Sensors under test, up to 10 kg, bolt to this disc and turn at 300 deg/s. Datum: the spindle's flange face; angles as seen from the spindle.

- Spindle: flange 114 across, pilot 70 by 3 high, eight M6 threads on a 100 circle from 0°, 5 mm dowel hole at radius 50, −67.5°; a 5 mm cable comes up its middle and is held to the disc by a tie with an M3 screw.
- Payload face: 21 to 31 from the datum, flat within 0.05, M6 threads at radii 75, 100, 125 and 150 every 45° from 0°.
- Near the rim: a 37-way micro-D socket, flange 37.7 × 7.8.
- Middle: closed by a cap 79.4 across, 3 thick, four M3 screws on a 70 circle.
- Lock: a sprung 10 mm pin at radius 137.5 reaches 9 past the datum. It may enter only at 0°; allow 0.4 radial error.

The cradle leaves a radius of 161. Keep it light. Indoors, 60 a year.

The outermost threads, at radius 150, lead to a 316 disc, 3 mm clear of the cradle. At 25 thick its face lies inside the allowed band. 7075-T6 suits threads that are used for every new payload.

Eight pockets, 15 deep, are milled from the back and save about 1.4 kg. Ribs 16 wide remain under the rows of threads. The face is turned after pocketing, so any movement that releases is cut away. A finishing cut holds 0.05 across 316, so it needs no scraping.

The pockets end at radius 132, leaving a smooth land for the lock's pin. The M6 threads are blind and stop 8 mm short of the back, so they don't break into it. The pin's slot is 10.05 wide and 10 deep, with 0.5 radial room each way: only its flanks locate.

The socket sits at radius 145, between two rows. Its cable runs through a groove, a pocket and a 6 mm way too narrow for the pin. The cap lies 0.4 below the face.

CAD program (CadQuery, mm):

```python
"""Platter. Its origin is the middle of the payload face; z runs toward the spindle, whose flange face, the datum, lies at z = 25."""

import math
import cadquery as cq

PITCH = {2: 0.4, 2.5: 0.45, 3: 0.5, 4: 0.7, 5: 0.8, 6: 1, 8: 1.25, 10: 1.5, 16: 1.5, 20: 1.5}  # M16 and M20 are fine
TAP_DRILL = {2: 1.6, 2.5: 2.05, 3: 2.5, 4: 3.3, 5: 4.2, 6: 5, 8: 6.8, 10: 8.5, 16: 14.5, 20: 18.5}
CLEARANCE = {2: 2.4, 2.5: 2.9, 3: 3.4, 4: 4.5, 5: 5.5, 6: 6.6, 10: 11}
COUNTERBORE = {4: 8, 5: 9.5, 6: 11, 10: 25}
DRILL_POINT, REAM_STOCK, REAM_RUN_OUT = 140, 0.2, 1.5
EASY = 0.05
PIN_PRESS = 0.02
LEAD_IN = 0.5


class Holes:
    """Like holes. Each place is a mouth, with z out of the metal; size is the screw's or the pin's."""

    def __init__(self, kind, size, places, depth, through=True, recess=0):
        self.kind = kind  # tapped, reamed or counterbored
        self.size = size
        self.places = places
        self.depth = depth
        self.through = through
        self.recess = recess

    @property
    def bore(self):
        """Diameter of the first drill."""
        if self.kind == "tapped":
            return TAP_DRILL[self.size]
        if self.kind == "reamed":
            return round(self.size) - REAM_STOCK
        return CLEARANCE[self.size]

    @property
    def drilled(self):
        """How far the first drill's full diameter goes."""
        if self.through:
            return self.depth
        return self.depth + (3 * PITCH[self.size] if self.kind == "tapped" else REAM_RUN_OUT)


def polar(r, angle):
    return (r * math.cos(math.radians(angle)), r * math.sin(math.radians(angle)))


def circle_of(d, count, start=0):
    return [polar(d / 2, start + 360 * k / count) for k in range(count)]


def above(z, points):
    return [cq.Location((x, y, z)) for x, y in points]


def below(z, points):
    return [cq.Location((x, y, z), (1, 0, 0), 180) for x, y in points]


def on(frame, places):
    return [frame * place for place in places]


CAP_T = 3


class MicroD:
    """Sizes to MIL-DTL-83513, each as length and width."""

    def __init__(self, flange, body, shell, pitch):
        self.flange = flange
        self.body = body
        self.shell = shell
        self.pitch = pitch


MICRO_37 = MicroD((37.72, 7.82), (27.94, 6.86), (27.96, 6.35), 32.13)
MICRO_FLANGE = 2.36


class Plunger:
    """Sizes of an index plunger; thread is the length under its hexagon, tip the chamfer of its pin."""

    def __init__(self, m, pin, travel, thread, flats, hexagon, knob_d, knob_h, tip):
        self.m = m
        self.pin = pin
        self.travel = travel
        self.thread = thread
        self.flats = flats
        self.hexagon = hexagon
        self.knob_d = knob_d
        self.knob_h = knob_h
        self.tip = tip


SPIN_LOCK = Plunger(20, 10, 10, 33, 22, 10, 33, 32, 0.8)  # only its pin and travel shape the platter
SPIN_LOCK_R = 137.5
LOCK_SLOT_RUN = 0.5
PLATTER_D = 316
PLATTER_T = 25
PLATTER_EDGE = 1.5
PLATTER_BORE = 56
PLATTER_CAP_D = 80
PLATTER_CAP_PITCH_D = 70
SCRIBE_D = 225
SCRIBE = 0.4
ROWS, ROW_RADII = 8, (75, 100, 125, 150)
PLATTER_SCREWS, PLATTER_PIN = circle_of(100, ROWS), [polar(50, -67.5)]
PLATTER_POCKET_R, PLATTER_RIB, PLATTER_POCKET_DEPTH, PLATTER_POCKET_CORNER = (66, 132), 16, 15, 8  # outside the pockets the lock's pin rides on a land until it meets its slot
PLATTER_CAP_SINK = CAP_T + 0.4  # cap and screws lie under the face, whatever the sheet measures
SOCKET_ANGLE, SOCKET_R = 112.5, 145
SOCKET_ROOM, SOCKET_ROOM_R, SOCKET_WAY_W = (10, 31), 3, 6
PAYLOAD_TIE_R = 111
PAYLOAD_TIE_DROP = 12
SPINDLE_PILOT = 70
SPINDLE_PILOT_L = 3


def outline(points):
    """(diameter, z) corners of a turned section; a third figure chamfers that corner."""
    out = []
    for k, (d, z, *edge) in enumerate(points):
        if not edge:
            out.append((d / 2, z))
            continue
        for other in (points[k - 1], points[(k + 1) % len(points)]):
            run = math.hypot((other[0] - d) / 2, other[1] - z)
            out.append((d / 2 + (other[0] - d) / 2 * edge[0] / run, z + (other[1] - z) * edge[0] / run))
    return out


def turned(points):
    return cq.Workplane("XZ").polyline(outline(points)).close().revolve(360, (0, 0, 0), (0, 1, 0))


def drill(part, *patterns):
    """Cuts holes into the part."""
    for h in patterns:
        if h.kind == "counterbored":
            mouth = [(COUNTERBORE[h.size], 0), (COUNTERBORE[h.size], -h.recess), (h.bore, -h.recess)]
        else:
            mouth = [(h.size, 0), (h.size, -h.depth), (h.bore, -h.depth)]
        point = 0 if h.through else h.bore / 2 / math.tan(math.radians(DRILL_POINT / 2))
        tool = turned([(0, 0), *mouth, (h.bore, -h.drilled), (0, -h.drilled - point)]).val()
        part = part.cut(cq.Workplane(obj=cq.Compound.makeCompound([tool.moved(place) for place in h.places])))
    return part


PLATTER = [(PLATTER_CAP_D, 0, 0.3), (PLATTER_D, 0, PLATTER_EDGE), (PLATTER_D, PLATTER_T, 1), (SPINDLE_PILOT, PLATTER_T, LEAD_IN), (SPINDLE_PILOT, PLATTER_T - SPINDLE_PILOT_L - 1),
           (PLATTER_BORE, PLATTER_T - SPINDLE_PILOT_L - 1), (PLATTER_BORE, PLATTER_CAP_SINK), (PLATTER_CAP_D, PLATTER_CAP_SINK)]
PLATTER_GRID = Holes("tapped", 6, below(0, [p for r in ROW_RADII for p in circle_of(2 * r, ROWS)]), 13, False)
PLATTER_FIXING = Holes("counterbored", 6, below(0, PLATTER_SCREWS), PLATTER_T, recess=7)
PLATTER_DOWEL = Holes("reamed", 5 - PIN_PRESS, above(PLATTER_T, PLATTER_PIN), 7, False)
PLATTER_CAP_HOLES = Holes("tapped", 3, below(PLATTER_CAP_SINK, circle_of(PLATTER_CAP_PITCH_D, 4)), 7, False)
SOCKET_SEAT = (cq.Location((0, 0, 0), (0, 0, 1), SOCKET_ANGLE) * cq.Location((SOCKET_R, 0, 0))
               * cq.Location((0, 0, 0), (1, 0, 0), 180) * cq.Location((0, 0, 0), (0, 0, 1), 90))
SOCKET_SCREWS, SOCKET_T, SOCKET_PLAY = circle_of(MICRO_37.pitch, 2), MICRO_FLANGE, 0.25
PLATTER_SOCKET = Holes("tapped", 2, on(SOCKET_SEAT, above(-SOCKET_T, SOCKET_SCREWS)), 5, False)
PLATTER_TIE = Holes("tapped", 3, above(PLATTER_T - PLATTER_POCKET_DEPTH, [polar(PAYLOAD_TIE_R - PAYLOAD_TIE_DROP, SOCKET_ANGLE)]), 6, False)
PLATTER_GROOVE_W, PLATTER_GROOVE_DEPTH = 8, 11


def spindle_face(angle=0):
    """Workplane on the spindle's side, with x pointing outward at the angle."""
    return cq.Workplane("XY", origin=(0, 0, PLATTER_T)).transformed(rotate=(0, 0, angle))


def radial_slot(angle, start, end, width, depth):
    """The ends are the centres of the slot's arcs."""
    return spindle_face(angle).center((start + end) / 2, 0).slot2D(end - start + width, width).extrude(-depth)


def platter_pocket():
    """Between the first two rows of holes."""
    x, y = polar(PLATTER_RIB / 2 / math.sin(math.pi / ROWS), 180 / ROWS)
    far_x, far_y = polar(PLATTER_D, 360 / ROWS)
    wedge = spindle_face().polyline([(x, y), (x + PLATTER_D, y), (x + far_x, y + far_y)]).close().extrude(-PLATTER_POCKET_DEPTH)
    return (
        spindle_face()
        .circle(PLATTER_POCKET_R[1])
        .circle(PLATTER_POCKET_R[0])
        .extrude(-PLATTER_POCKET_DEPTH)
        .intersect(wedge)
        .edges("|Z")
        .fillet(PLATTER_POCKET_CORNER)
    )


def platter_groove():
    """Leads the payload cable from the bore into the socket's pocket."""
    end = PLATTER_POCKET_R[0] + PLATTER_GROOVE_W / 2
    middle = (PLATTER_BORE / 2 + PLATTER_POCKET_R[0]) / 2
    return radial_slot(SOCKET_ANGLE, 2 * middle - end, end, PLATTER_GROOVE_W, PLATTER_GROOVE_DEPTH)


def lock_slot():  # it points at the axis, so that only its flanks bear on the lock's pin
    return radial_slot(0, SPIN_LOCK_R - LOCK_SLOT_RUN, SPIN_LOCK_R + LOCK_SLOT_RUN, SPIN_LOCK.pin + EASY, SPIN_LOCK.travel)


def socket_room():
    """Behind the socket, with a way for its cable through the land. Both are too narrow for the lock's pin."""
    room = spindle_face(SOCKET_ANGLE).center(SOCKET_R, 0).rect(*SOCKET_ROOM).extrude(-PLATTER_POCKET_DEPTH).edges("|Z").fillet(SOCKET_ROOM_R)
    way = radial_slot(SOCKET_ANGLE, PLATTER_POCKET_R[1] - SOCKET_WAY_W / 2, SOCKET_R, SOCKET_WAY_W, PLATTER_POCKET_DEPTH)
    return room.union(way)


def socket_cutouts():
    """Recess and window for a 37-way micro-D socket, which passes the window end first on its leads."""
    half = MICRO_37.flange[1] / 2 + 0.4
    return [
        cq.Workplane(cq.Plane(SOCKET_SEAT)).rect(length + 2 * SOCKET_PLAY, 2 * half).extrude(-depth).edges("|Z").fillet(1.6)
        for length, depth in ((MICRO_37.flange[0], SOCKET_T), (MICRO_37.body[0], PLATTER_T - PLATTER_POCKET_DEPTH))
    ]


platter = turned(PLATTER).cut(turned([(SCRIBE_D - 2 * SCRIBE, 0), (SCRIBE_D + 2 * SCRIBE, 0), (SCRIBE_D, SCRIBE)]))
pocket = platter_pocket()
for k in range(ROWS):
    platter = platter.cut(pocket.rotate((0, 0, 0), (0, 0, 1), 360 * k / ROWS))
platter = platter.cut(platter_groove()).cut(socket_room()).cut(lock_slot())
recess, window = socket_cutouts()
platter = platter.cut(recess).cut(window)
platter = drill(platter, PLATTER_GRID, PLATTER_FIXING, PLATTER_DOWEL, PLATTER_CAP_HOLES, PLATTER_SOCKET, PLATTER_TIE)

result = platter
```
